This rib closes the short wing stub on a drone's body; the removable wing ends 0.5 mm short of it. Datum: x forward from the main spar, z up from the floor.

- Stub skin: 1.5 mm thick. Its outer face lies 1.2 mm outside a Clark Y section with heights times 1.08, chord 415, nose at x 153, trailing edge at z 337.
- Joiner sleeve: 37 mm across, at x 24, z 365.
- Wing's locating pin: 8 mm, at x -172, z 349, loaded with up to 340 N.
- Wing's tongue: 12 x 5 mm, at x -10, z 376.5; it must pass freely.
- Connector: shell 47 x 10 mm at x -58, z 358, with M3 countersunk screws 31 mm to each side. Nothing may stand proud of the joint.
- Two body frames, 6 mm thick, end in tabs 22.5 mm high at x 51, z 362.5 and 11.5 mm high at x -152, z 351.5.

Each aircraft has a left and a right one, 200 a year.

Everything here is a flat plate with holes in the right places, so I cut it from birch plywood by laser. It glues well to the frames and the skin, and is sealed afterwards.

The pin sets the thickness. In 6 mm of plywood, 340 N on an 8 mm pin gives 340 / (8 x 6) = 7 MPa of bearing pressure, which the wood carries. Its hole is drilled to 8.1 mm, because a laser edge is too rough to locate a wing.

The outline lies 0.15 mm inside the skin for glue and stops short of the thin trailing edge. The sleeve's hole is 37.2 mm and the frame slots have 0.2 mm of play. The tongue gets 13.2 x 6.2 mm, so it never fights the pin and the joiner for position.

Left and right ribs would differ only in the side that the connector's screws are sunk from. I countersink both faces, and one piece serves both sides. A further window near the nose takes out wood that carries little.

The part in CadQuery (millimetres):

```python
"""Stub rib."""

import math
import cadquery as cq

SKIN = 1.2
POD_WALL = 1.5
THICK_PLY = 6
BOND = 0.15  # glue line
SLOT_PLAY = 0.2  # tabs and half laps in plywood
SEAM = 0.5  # gap round hatches and covers, and at the wing root
CLEAR = {2.2: 2.5, 3: 3.4, 4: 4.5}  # clearance holes
SUNK_HEAD = 6.72  # ISO 10642 M3
FRONT_FRAME_X = 51
REAR_FRAME_X = -152
EARS = {FRONT_FRAME_X: (340, 385), REAR_FRAME_X: (340, 363)}  # from and to z of the arms that reach into the wing stubs
STATIONS = (0, 1.25, 2.5, 5, 10, 15, 20, 30, 40, 50, 60, 70, 80, 90, 100)
CLARK_UPPER = (3.5, 5.45, 6.5, 7.9, 9.6, 10.69, 11.36, 11.7, 11.4, 10.52, 9.15, 7.35, 5.22, 2.75, 0)
CLARK_LOWER = (3.5, 1.93, 1.47, 0.93, 0.42, 0.15, 0.03, 0, 0, 0, 0, 0, 0, 0, 0)
WING_ROOT, WING_TIP = (130, 153, 415, 337), (1650, 90, 244, 356)  # y, x of the nose, chord, z of the trailing edge
WING_DEPTH = 1.08  # factor on the section's thickness
RIB_RIM = 6
JOINER_X, JOINER_Z = 24, 365
SLEEVE = (37, 35.2)
ROOT_PIN_X = -172
ROOT_PIN_Z = 349
ROOT_PIN_HOLE = 8.1
ROOT_BOLT_X = -10
ROOT_TONGUE_Z = 376.5
ROOT_TONGUE = (12, 5)
ROOT_PLUG_X, ROOT_PLUG_Z = -58, 358
PLUG_SHELL = (47, 10)
PLUG_HOLES = (-31, 31)


def station(y):
    """x of the nose, chord, and z of the trailing edge."""
    part = (y - WING_ROOT[0]) / (WING_TIP[0] - WING_ROOT[0])
    return [a + (b - a) * part for a, b in zip(WING_ROOT[1:], WING_TIP[1:])]


def foil_curve(y, side, out=0.0):
    """One side of the wing's section at y, from the nose back, moved outward by out and drawn on the rib's face."""
    nose, chord, z = station(y)
    heights = CLARK_UPPER if side > 0 else CLARK_LOWER
    points = [cq.Vector(nose - chord * s / 100, THICK_PLY / 2, z + h * WING_DEPTH * chord / 100) for s, h in zip(STATIONS, heights)]
    ways = [cq.Vector(0, 0, side), *((b - a).normalized() for a, b in zip(points, points[2:])), cq.Vector(-1, 0, 0)]
    moved = [p + cq.Vector(w.z, 0, -w.x) * (side * out) for p, w in zip(points, ways)]
    return cq.Edge.makeSpline(moved, parameters=[math.sqrt(s) for s in STATIONS])


def height(x, y, side):
    """z of the inside of a skin."""
    points = foil_curve(y, side).positions([k / 120 for k in range(121)])
    a, b = next((a, b) for a, b in zip(points, points[1:]) if b.x <= x)
    return a.z + (b.z - a.z) * (x - a.x) / (b.x - a.x)


def rib_outline(y, out, reach=0.94):
    """The section at y, from the nose back over reach of its length."""
    curves = [foil_curve(y, side, out) for side in (1, -1)]
    upper, lower = (curve.trim(0, curve.paramAt(reach)) for curve in curves)
    return cq.Wire.assembleEdges([upper, cq.Edge.makeLine(upper.endPoint(), lower.endPoint()), lower])


def rib_window(y, front, rear):
    corners = [(x, height(x, y, side) - side * RIB_RIM) for x, side in ((rear, -1), (front, -1), (front, 1), (rear, 1))]
    return (
        cq.Workplane("XZ", origin=(0, THICK_PLY / 2, 0))
        .polyline(corners).close()
        .extrude(THICK_PLY)
        .edges("|Y").fillet(4)
    )


rib = (
    cq.Workplane("XZ", origin=(0, THICK_PLY / 2, 0))
    .newObject([rib_outline(WING_ROOT[0], SKIN - POD_WALL - BOND)])
    .toPending()
    .extrude(THICK_PLY)
)

# sleeve, pin, tongue and connector
mortises = [(ROOT_BOLT_X, ROOT_TONGUE_Z, *(size + 2 * SEAM for size in ROOT_TONGUE))]
mortises += [(x, (low + high) / 2, THICK_PLY, (high - low) / 2) for x, (low, high) in EARS.items()]
for x, z, length, width in mortises:
    rib = rib.moveTo(x, z).rect(length + SLOT_PLAY, width + SLOT_PLAY).cutBlind(THICK_PLY)
for x, z, d in ((JOINER_X, JOINER_Z, SLEEVE[0] + SLOT_PLAY), (ROOT_PIN_X, ROOT_PIN_Z, ROOT_PIN_HOLE)):
    rib = rib.moveTo(x, z).circle(d / 2).cutBlind(THICK_PLY)
plug = (
    cq.Workplane("XZ", origin=(ROOT_PLUG_X, 0, ROOT_PLUG_Z))
    .box(PLUG_SHELL[0] + SEAM, PLUG_SHELL[1] + SEAM, THICK_PLY)
    .edges("|Y").fillet(2)
)
rib = rib.cut(plug).cut(rib_window(WING_ROOT[0] + SEAM, 120, 62))

# the connector's screws, sunk from both sides
rib = (
    rib.copyWorkplane(cq.Workplane("XZ", origin=(ROOT_PLUG_X, -THICK_PLY / 2, ROOT_PLUG_Z)))
    .pushPoints([(x, 0) for x in PLUG_HOLES])
    .cskHole(CLEAR[3], SUNK_HEAD, 90)
    .copyWorkplane(cq.Workplane("ZX", origin=(ROOT_PLUG_X, THICK_PLY / 2, ROOT_PLUG_Z)))
    .pushPoints([(0, x) for x in PLUG_HOLES])
    .cskHole(CLEAR[3], SUNK_HEAD, 90)
)

result = rib
```
